Under the floor of a dining-room cabinet, two supports carry the load of the partitions above to the ground. Design the one piece that serves both places; we need 6,000 a year.

Measure forward from the cabinet's rear line and up from the ground. The cabinet floor's underside is at 67 mm. It has 8 mm dowel holes, 12 deep, at 80 and 280 mm forward, on the partition's centreline. The plinth's rear face is at 343 mm. Keep the rear 8 mm free for a cable.

Screw-in feet, 3 mm high and 16 mm across with 3.5 x 16 screws, sit at 45 and 310 mm. At the left-hand place, a cable clip is fixed to the rear end with a 4 x 16 screw, 34.5 mm up.

Expect 1,200 N downwards, up to 700 N of it on the front foot. The room is dry.

This is a short wall in compression, so a plain piece of 18 mm MDF does it, cut on the router and bored in its edges with horizontal drills. It is 334 mm long and 64 high, which fills the height between feet and cabinet floor, stops 1 mm short of the plinth and leaves the rear 8 mm open.

The board itself is hardly loaded: 1,200 N on 18 x 334 mm is 0.2 MPa. The front foot matters more, with 700 N on a 16 mm disc, or about 3.5 MPa, which the edge can bear.

Two 8 mm dowel holes go 19 mm into the top edge, enough for a 30 mm dowel that stands about 11 mm in the cabinet floor. The feet get 2.5 mm pilots, 17 deep, and the clip screw a 2.8 mm pilot in the rear end. I drill the clip's hole in every piece, so left and right need no sorting.

The part in CadQuery (millimetres):

```python
"""Centre support, the way up it stands.

Drawn in its left-hand place: y = 0 is the cabinet's rear line, forward is -y, z = 0 is the ground.
The last line moves the origin to the middle of the piece.
"""

import cadquery as cq

THICK = 25
BOARD = 18
PLINTH_DEPTH, PLINTH_TOP = 368, 85
GLIDE_H, GLIDE_Y = 3, (-310, -45)
PARTITION_IN = 174
REAR_Y = -8
PLAY = 1
PARTITION_OUT = PARTITION_IN + BOARD
PARTITION_X = PARTITION_IN + BOARD / 2
BOTTOM_Z = PLINTH_TOP - BOARD
PLINTH_MID = (GLIDE_H + PLINTH_TOP) / 2
PLINTH_IN = THICK - PLINTH_DEPTH
DOWEL_D = 8
EDGE_DEPTH = 19
SUPPORT_DOWELS = (-80, -280)
FITTING_SCREW_LENGTH, FITTING_SCREW_PILOT = 16, 2.5
FLANGE_SCREW_LENGTH, FLANGE_SCREW_PILOT = 16, 2.8
CLIP_T = 1.2
CLIP_REACH = 9.5

FRONT_Y = PLINTH_IN + PLAY

# under the partition
support = cq.Workplane("XY", origin=(-PARTITION_OUT, FRONT_Y, GLIDE_H)).box(
    BOARD, REAR_Y - FRONT_Y, BOTTOM_Z - GLIDE_H, centered=False
)

dowels = (
    cq.Workplane("XY", origin=(-PARTITION_X, 0, BOTTOM_Z))
    .pushPoints([(0, y) for y in SUPPORT_DOWELS])
    .circle(DOWEL_D / 2)
    .extrude(-EDGE_DEPTH)
)
glides = (
    cq.Workplane("XY", origin=(-PARTITION_X, 0, GLIDE_H))
    .pushPoints([(0, y) for y in GLIDE_Y])
    .circle(FITTING_SCREW_PILOT / 2)
    .extrude(FITTING_SCREW_LENGTH + 1)
)
clip = (
    cq.Workplane("XZ", origin=(-PARTITION_X, REAR_Y + 2 * CLIP_T, PLINTH_MID - CLIP_REACH))
    .circle(FLANGE_SCREW_PILOT / 2)
    .extrude(FLANGE_SCREW_LENGTH + 1)
)

support = support.cut(dowels).cut(glides).cut(clip)

result = support.translate((PARTITION_X, -(FRONT_Y + REAR_Y) / 2, -(GLIDE_H + BOTTOM_Z) / 2))
```
